The turret of a 5 kg robot arm joins the upright base joint to the level shoulder joint. Datum: base axis and its reducer's output face; x toward the upper arm, y back, z up.

- Base reducer: 130 mm output, eight M8 on 104 mm, a 6 mm dowel 8 mm proud.
- Shoulder axis along x, at y -70, z 98.
- Shoulder reducer: 113 mm pilot, 133 mm flange on a face at x 30, sixteen M5 on 123 mm.
- Motor plate: 113 mm spigot beyond a 120 mm neck 13.5 mm long, face at x -12, six M5 on 144 mm.
- Cables: up the axis, out by an M25 gland at the back and a hatch on top.
- Cable tube, on the base axis: a 48.6 mm collar that stands 3 mm above the reducer's face, a 2 mm O-ring on top of it, and a 26.8 mm liner up to z 18.
- Stops: a 25 mm stud, 135 mm in front of the base axis, pointing down from z -12; the arm's 26 mm buffer, 97 mm from the shoulder axis and reaching from the arm's face at x 72 to x 46, stopped just past 98° forward and 80° back.
- Loads: 530 Nm shoulder peak, 33 kN on a stop.
- 1,000 a year.

Two joints at right angles with a cable way between them make a hollow, branching shape. I cast it in A356 in sand, with a core for the cable room, have it heat treated to T6, and machine only the seats, joint faces and holes.

A disc 186 mm across covers the base reducer. A column carries a drum 160 mm across, which leaves about 5 mm of wall at the mouth of the 147 mm reducer room. Reducer and motor plate share one 113 mm bore, bored in one pass, so motor and reducer stay in line.

The 130 mm seat alone centres the turret. The dowel only sets the angle, so it gets a slot along the radius, which cannot fight the seat.

The stop lugs take the largest force. Each is flared into the drum and its back runs down toward the column. At 33 kN the rear lug, 31 mm wide and 32 mm thick just above its flare, bends to nearly 90 MPa. A356 yields at about that as cast, and near 165 MPa in T6, so the casting must have the T6.

The T6 alone doesn't make the rear lug safe. Where its back meets the column, only about 15 mm of metal is left outside the reducer room, and the buffer's push passes 34 mm from the middle of it. If that neck, 31 mm wide, took the 33 kN alone, it would bend to over 900 MPa. The drum's wall and the thicker ring behind the reducer's face share the load, but I can't show that they bring it below 165 MPa. So the rear lug as drawn is not shown to hold, and must change: it needs a rib of its own width under it, from its outer end straight down to the disc, and joined to the side of the cable hump. The neck then becomes 52 mm deep and sees about 60 MPa. The stud sits in a boss at the front, in a reamed hole 42 mm deep.

The part in CadQuery (millimetres):

```python
"""Turret. z runs up from the foot of the base, so the brief's datum, the base reducer's output face, lies at z 242. J1 is the base joint, J2 the shoulder."""

import math
import cadquery as cq

J2_OUT, J2_UP = 70, 340
RANGES = {"J2": (-98, 80)}
DRAFT = 1.2
PLAY = 0.02  # the dowel's slot is this much wider than the dowel
LEAD_IN, O_RING_LEAD = 0.5, (1.15, 2)  # a bore that an O-ring enters has a 30 degree lead: across, along
PITCH = {3: 0.5, 4: 0.7, 5: 0.8, 6: 1, 8: 1.25, 10: 1.5, 12: 1, 16: 1.5, 25: 1.5}
WAYS = {"+X": (1, 0, 0), "-X": (-1, 0, 0), "+Y": (0, 1, 0), "-Y": (0, -1, 0), "+Z": (0, 0, 1), "-Z": (0, 0, -1)}


def level(axis, at):
    """The workplane square to an axis; its u and v are the other two axes in order."""
    name, origin = {"X": ("YZ", (at, 0, 0)), "Y": ("XZ", (0, at, 0)), "Z": ("XY", (0, 0, at))}[axis]
    return cq.Workplane(name, origin=origin)


def ring(circle, count, start=0, centre=(0, 0)):
    turns = [math.radians(start + 360 * k / count) for k in range(count)]
    return [(centre[0] + circle / 2 * math.cos(a), centre[1] + circle / 2 * math.sin(a)) for a in turns]


def grid(du, dv, centre=(0, 0)):
    return [(centre[0] + i * du / 2, centre[1] + j * dv / 2) for i, j in ((1, 1), (-1, 1), (-1, -1), (1, -1))]


class Holes:
    """A pattern of holes in a face that looks toward `way` and lies at `at` on that axis."""

    def __init__(self, way, at, points, d, depth, kind="plain", blind=False):
        self.way = way
        self.at = at
        self.points = points
        self.d = d
        self.depth = depth
        self.kind = kind  # plain, tapped or reamed
        self.blind = blind

    @property
    def core(self):
        if self.kind == "reamed":
            return round(self.d - (0.2 if self.d < 13 else 0.5), 1)
        return round(self.d - PITCH[self.d] + 0.01, 1) if self.kind == "tapped" else self.d

    @property
    def drilled(self):
        return self.depth + self.blind * {"tapped": 2 * PITCH.get(self.d, 0), "reamed": 1, "plain": 0}[self.kind]

    def places(self):
        plane = level(self.way[1], self.at).plane
        return [cq.Location(cq.Plane(plane.toWorldCoords(p), plane.xDir, WAYS[self.way])) for p in self.points]


R1_OUT_D = 130
R1_OUT = 40
R1_OUT_BOLTS = ring(104, 8, 22.5)
R1_DOWEL = ring(104, 1, 180)
R2_PILOT = 113
R2_CASE_BOLTS = ring(123, 16, 11.25)
DOWEL_D = 6
DOWEL_IN = 8
SQUEEZED = 1.55
GREASE_WAY = 4
J1_OUTLET_AT = (-42, 0)
BASE_TOP = 202
TUBE_BORE, TUBE_COLLAR, TUBE_COLLAR_D = 27, 3, 48.6
TURRET_SEAT = BASE_TOP + R1_OUT
COLLAR_TOP = TURRET_SEAT + TUBE_COLLAR
LINER_TOP = 260
LINER_WAY = 31
J1_STOP_R = 135
STUD_D = 25
STUD_IN = 42
STUD_BOSS = 46
BUFFER_D = 26
BUFFER_HIGH = 26
J2_AT = (-J2_OUT, J2_UP)
DRUM_D, DRUM_LEFT, DRUM_RIGHT = 160, -12, 71
R2_SEAT, R2_ROOM, PLATE_ROOM = 30, 147, 162
DISC_D, DISC_BOTTOM, DISC_RIM, DISC_CROWN = 186, 238, 256, 278
HUMP_WIDE, HUMP_BACK, HUMP_TOP, HUMP_FLOOR, CONDUIT_UP, TURRET_TIE_AT = 66, 96, 312, 266, 286, (0, 44)
HATCH = (62, 76)
HATCH_WINDOW = (40, 58)
HATCH_AT = (0, 55)
HATCH_FACE = 310
LUG_R, LUG_WIDE, LUG_ROOT, LUG_FLARE, LUG_FOOT, LUGS_FROM = 110, 20, 76, 7, (68, 36), (0, 38)  # front, rear
STRIKER_FACE, STRIKER_TOP, STRIKER_STEP = BASE_TOP + BUFFER_HIGH + 2, 296, -109  # the boss of the turret's stop stud
STOP_MARGIN = 2
DOWEL_FLOAT, DOWEL_SLOT_FLOOR = 1, TURRET_SEAT + DOWEL_IN + 1
PLATE_RIGHT = 12
PLATE_NECK_D = 120
PLATE_NECK = 1.5
PLATE_SCREWS = ring(144, 4, 45) + ring(144, 2)
TURRET_HOLES = {
    "J1 bolts": Holes("-Z", TURRET_SEAT, R1_OUT_BOLTS, 8, 14, "tapped", True),
    "stop stud": Holes("-Z", STRIKER_FACE, [(0, -J1_STOP_R)], STUD_D, STUD_IN, "reamed", True),
    "reducer bolts": Holes("+X", R2_SEAT, [(u + J2_AT[0], v + J2_AT[1]) for u, v in R2_CASE_BOLTS], 5, 17, "tapped", True),
    "plate screws": Holes("-X", DRUM_LEFT, [(u + J2_AT[0], v + J2_AT[1]) for u, v in PLATE_SCREWS], 5, 13, "tapped", True),
    "conduit gland": Holes("+Y", HUMP_BACK, [(0, CONDUIT_UP)], 25, 10, "tapped"),
    "hatch screws": Holes("+Z", HATCH_FACE, grid(53, 62, HATCH_AT), 4, 10, "tapped", True),
    "tie mount screw": Holes("+Z", HUMP_FLOOR, [TURRET_TIE_AT], 3, 8, "tapped", True),
    "earth screw": Holes("+Z", HUMP_FLOOR, [(12, 76)], 4, 9, "tapped", True),
    "J1 grease plug": Holes("+Z", 272, [J1_OUTLET_AT], 8, 13, "tapped", True),
    "J1 grease way": Holes("-Z", TURRET_SEAT, [J1_OUTLET_AT], GREASE_WAY, 17),
    "J2 grease plug": Holes("+Y", J2_AT[0] + DRUM_D / 2, [(PLATE_RIGHT + 1, J2_UP)], 8, 10, "tapped", True),
    "J2 grease way": Holes("+Y", J2_AT[0] + DRUM_D / 2, [(PLATE_RIGHT + 1, J2_UP)], GREASE_WAY, 25)}
MARK_WIDE, MARK_DEEP, MARK_LONG = 3, 7, 8

# half sections through the joints: x runs out from the joint's axis, y along it
J1_SECTION = cq.Plane.named("XZ")
J2_SECTION = cq.Plane((0, *J2_AT), (0, 1, 0), (0, 0, -1))


def rod(axis, d, start, end, centre=(0, 0)):
    return level(axis, start).center(*centre).circle(d / 2).extrude(end - start)


def slab(outline, axis, start, end):
    return level(axis, start).placeSketch(outline).extrude(end - start)


def drafted(outline, start, end):
    """An extrusion along x that narrows from the parting at `start` toward its end."""
    body = level("X", start).placeSketch(outline).extrude(abs(end - start), taper=DRAFT)
    return body if end > start else body.mirror("YZ", (start, 0, 0))


def turned(section, profile):
    """Revolves a profile of (diameter, place along the axis)."""
    return cq.Workplane(section).polyline([(d / 2, t) for d, t in profile]).close().revolve(360, (0, 0), (0, 1))


def seat(section, d, mouth, floor, lead=(LEAD_IN, LEAD_IN)):
    """A bored seat with a lead-in at its mouth."""
    across, along = lead[0], math.copysign(lead[1], floor - mouth)
    return turned(section, [(0, mouth), (d + 2 * across, mouth), (d, mouth + along), (d, floor), (0, floor)])


def drill(h):
    point = [(h.core, -h.depth)] * (h.core != h.d) + [(h.core, -h.drilled)] * (h.drilled != h.depth) + [(0, -h.drilled - 0.3 * h.core)]
    tool = turned("XZ", [(0, 0), (h.d, 0), (h.d, -h.depth), *(point if h.blind else [(0, -h.depth)])]).val()
    return cq.Workplane(obj=cq.Compound.makeCompound([tool.moved(place) for place in h.places()]))


def notch(axis, at, end, deep):
    """A slot that runs from its end out over the edge, toward -u."""
    return level(axis, at).center(end[0] - MARK_LONG / 2, end[1]).slot2D(MARK_LONG + MARK_WIDE, MARK_WIDE).extrude(deep)


def outline(corners, radius=0):
    shape = cq.Sketch().polygon([*corners, corners[0]])
    return shape.vertices().fillet(radius) if radius else shape


def window(u0, u1, v0, v1, radius=0):
    return outline([(u0, v0), (u1, v0), (u1, v1), (u0, v1)], radius)


def pad(size, centre=(0, 0), radius=0):
    return outline(grid(*size, centre), radius)


def lugs():
    """The two lugs that the upper arm's buffer meets just past the ends of J2's range. Each is flared into the drum, and its back runs down into the column."""
    face, made = BUFFER_D / 2, []
    corners = [(LUG_FOOT[0] - 12, LUG_FOOT[1]), LUG_FOOT, (face + LUG_WIDE, LUG_R), (face, LUG_R), (face, LUG_ROOT + LUG_FLARE), (face - LUG_FLARE, LUG_ROOT), (face, LUG_ROOT - LUG_FLARE)]
    for limit, start in zip(RANGES["J2"], LUGS_FROM):
        side = math.copysign(1, limit)
        lug = drafted(outline(corners, 3), start, DRUM_RIGHT - 2)
        if side < 0:
            lug = lug.mirror("XZ")
        made.append(lug.rotate((0, 0, 0), (1, 0, 0), -limit - side * STOP_MARGIN).translate((0, *J2_AT)))
    return made


def turret_skin():
    skin = turned(J1_SECTION, [(0, DISC_BOTTOM), (DISC_D, DISC_BOTTOM), (DISC_D, DISC_RIM - 4), (DISC_D - 8, DISC_RIM), (30, DISC_CROWN), (0, DISC_CROWN)])
    drum = cq.Sketch().push([J2_AT]).circle(DRUM_D / 2).reset()
    column = outline([(-88, 247), (18, 247), (2, 322), (-112, 290)], 8)
    hump = window(-30, HUMP_BACK, 250, HUMP_TOP, 6)
    striker = window(-J1_STOP_R - STUD_BOSS / 2, -76, STRIKER_FACE - 3, STRIKER_TOP, 2.5)
    for shape, left, right in (
        (drum, DRUM_LEFT, DRUM_RIGHT),
        (column, DRUM_LEFT + 2, DRUM_RIGHT - 6),
        (hump, -HUMP_WIDE / 2, HUMP_WIDE / 2),
        (striker, -STUD_BOSS / 2 - 2, STUD_BOSS / 2 + 2),
    ):
        skin = skin.union(drafted(shape, 0, left)).union(drafted(shape, 0, right))
    for lug in lugs():
        skin = skin.union(lug)
    return skin


def turret_room():
    """The harness's way from the J1 bore to the glands."""
    way = outline([(-15, 254), (15, 254), (26, HUMP_FLOOR), (HUMP_BACK - 10, HUMP_FLOOR), (HUMP_BACK - 10, 303), (15, 303), (-15, 271)], 3)
    return slab(way, "X", -21, 21).union(rod("Z", TUBE_BORE + 1, DISC_BOTTOM - 1, 258))


def hatch_land():
    return window(-HUMP_WIDE / 2 - 4, HUMP_WIDE / 2 + 4, HATCH_AT[1] - HATCH[1] / 2 - 2, HUMP_BACK + 12, 10)


def dowel_slot():
    """It lies along a radius: the spigot alone centres the turret, and the dowel only sets its angle."""
    wide = DOWEL_D + PLAY
    return level("Z", TURRET_SEAT).pushPoints(R1_DOWEL).slot2D(DOWEL_FLOAT + wide, wide).extrude(DOWEL_SLOT_FLOOR - TURRET_SEAT)


turret = (
    turret_skin()
    .cut(turret_room())
    .cut(level("Z", STRIKER_FACE).rect(3 * DISC_D, 3 * DISC_D).extrude(-20))
    .cut(slab(window(-DISC_D, DISC_D, STRIKER_STEP, DISC_D), "Z", STRIKER_FACE, DISC_BOTTOM))
    .cut(rod("X", PLATE_ROOM, -DISC_D / 2, DRUM_LEFT, J2_AT))
    .cut(seat(J1_SECTION, R1_OUT_D, DISC_BOTTOM, TURRET_SEAT))
    .cut(dowel_slot())
    .cut(seat(J1_SECTION, TUBE_COLLAR_D, TURRET_SEAT, COLLAR_TOP + SQUEEZED))
    .cut(seat(J1_SECTION, LINER_WAY, COLLAR_TOP + SQUEEZED, LINER_TOP + 1))
    .cut(seat(J2_SECTION, R2_ROOM, DRUM_RIGHT, R2_SEAT))
    .cut(seat(J2_SECTION, R2_PILOT, R2_SEAT, DRUM_LEFT, O_RING_LEAD))
    .cut(rod("X", PLATE_NECK_D + 2, DRUM_LEFT, PLATE_NECK + 0.5, J2_AT))
    .cut(seat(J2_SECTION, R2_PILOT, PLATE_NECK + 0.5, PLATE_RIGHT, O_RING_LEAD))
    .cut(slab(hatch_land(), "Z", HATCH_FACE, HUMP_TOP))
    .cut(slab(pad(HATCH_WINDOW, HATCH_AT, 9.5), "Z", HATCH_FACE - 9, HATCH_FACE))
    .cut(notch("Z", DISC_BOTTOM, (1 - DISC_D / 2, 0), MARK_DEEP))
    .cut(notch("X", DRUM_RIGHT, (J2_AT[0] - DRUM_D / 2 + 2, J2_AT[1]), -MARK_DEEP))
)
for holes in TURRET_HOLES.values():
    turret = turret.cut(drill(holes))

result = turret
```
